- One of three equal links in the chain between two costume handcuffs; 600,000 a year.
- End neighbours: cast eyes of 2.2 mm wire with a 4.4 mm hole.
- Other neighbours: links of its own kind.
- Chain length, between the points where the end links bear on the eyes: 58 to 103 mm for all three.
- It must be closed through its neighbours during assembly, and move freely in them.
- Load: 150 N along the chain, ideally without permanent bend. The eyes' necks already yield at about 80 N when pulled askew.
- Cost matters more than strength beyond that. Skin contact, sweat; bright finish.

At 600,000 a year a welded seam is a cost on every piece, so the link is bent from 2.4 mm C10C wire and butted. One leg stays open until the link is hooked in. The seam, 0.15 mm wide, lies in the middle of a straight side, clear of the bends. The chain is chromed whole afterwards.

Each link is 27.5 x 13 mm outside and 22.7 mm long inside, so three make 68 mm. The inside radius of 4.1 mm is well over one wire, which bends cleanly and leaves the neighbours room.

The price is strength. The seam carries no pull, so the closed side bends: 150 × 5.3 / 1.36 = 585 MPa, plus 33 MPa of tension. Drawn mild steel starts to yield at 100 to 120 N, so the 150 N is missed. Thicker wire would help only in a straight pull, since the eyes' necks give first when it is askew.

The model, in CadQuery:

```python
"""Link."""

from math import cos, radians, sin
import cadquery as cq

LINK_WIRE, LINK_R, LINK_SIDE, LINK_SEAM = 2.4, 5.3, 14.5, 0.15


def link_path(last_bend=180):
    """From the seam round to the seam; a link is open until its last bend reaches 180."""
    leg = (LINK_SIDE - LINK_SEAM) / 2
    x = LINK_SIDE / 2
    bend = radians(last_bend)
    length = leg + LINK_R * radians(180 - last_bend)
    return (
        cq.Workplane("XY")
        .moveTo(LINK_SEAM / 2, -LINK_R)
        .lineTo(x, -LINK_R)
        .threePointArc((x + LINK_R, 0), (x, LINK_R))
        .lineTo(-x, LINK_R)
        .threePointArc(
            (-x - LINK_R * sin(bend / 2), LINK_R * cos(bend / 2)),
            (-x - LINK_R * sin(bend), LINK_R * cos(bend)),
        )
        .line(-length * cos(bend), -length * sin(bend))
        .wire()
        .val()
    )


path = link_path()
d = LINK_WIRE

result = (
    cq.Workplane("YZ", origin=(LINK_SEAM / 2, -LINK_R, 0))
    .circle(d / 2)
    .sweep(path)
)
```
